A shutter slides up and down in front of a dark box's doorway. This seal closes the gap between the shutter's back and the wall, along both sides and over the top.

Datum: the middle of the shutter's lower edge.
- It sits in a groove 5 mm wide and 1.9 mm deep. The groove's centre line rises at 77.5 mm either side to a height of 121.1, slants at 45 degrees to 52.1 mm from the middle at 146.5, and crosses there. Its bends have a 10 mm radius.
- The shutter has 1 mm of play between the wall and its rails. The seal should hold it against the rails.
- The wall is smooth laminate. The stroke is 150 mm at 200 mm/s, once per tested part.
- Drag: 10 N at most.
- Ten a year, indoors.

The groove gives the outline, so the open choices are the foam and its thickness. A rubber lip would seal as well but could drag too much over more than 400 mm of length.

I take open-cell polyurethane foam with a flocked face, which slides on the wall. Its pressure is about 4 kPa. On 417 x 5 = 2,080 mm² that makes 8 N, so the drag stays below 10 N even if friction equals the pressing force. The same 8 N lays the shutter against its rails.

The sheet is 4 mm thick. It stands 2.1 mm out of the groove, so with the full 1 mm of play it is still squeezed by 1.1 mm. The seal is cut in one piece, an arch without joints where light could pass, and is glued into the groove.

The model, in OpenSCAD:

```openscad
// Door seal. Open-cell PU light-seal foam, 4 kPa, whose flocked face slides on the wall.
//
// The flocked face is y = 0, before it is squeezed; the shutter's back lies at y = -2.1 and its lower edge at z = 0.

$fn = 96;

SHUTTER_W = 164;
SHUTTER_H = 151;
SHUTTER_CLIP = 28;
SEAL_W = 5;
SEAL_T = 4;
SEAL_INSET = 4.5;
SEAL_R = 10;

// The shutter with its clipped top corners, drawn on below its lower edge.
module shutter() {
    w = SHUTTER_W / 2;
    h = SHUTTER_H;
    low = -2 * SEAL_R;
    polygon([
        [w, low], [w, h - SHUTTER_CLIP], [w - SHUTTER_CLIP, h],
        [SHUTTER_CLIP - w, h], [-w, h - SHUTTER_CLIP], [-w, low]
    ]);
}

// The area within a line up one side of the shutter, over its top and down the other,
// so far outside the middle of the seal.
module seal_line(out = 0) {
    offset(r = SEAL_R + out)
        offset(delta = -SEAL_INSET - SEAL_R)
            shutter();
}

module seal() {
    rotate([90, 0, 0])
        linear_extrude(SEAL_T)
            intersection() {
                difference() {
                    seal_line(SEAL_W / 2);
                    seal_line(-SEAL_W / 2);
                }
                // Both ends are cut square at the shutter's lower edge.
                translate([-SHUTTER_W / 2, 0])
                    square([SHUTTER_W, SHUTTER_H]);
            }
}

seal();
```
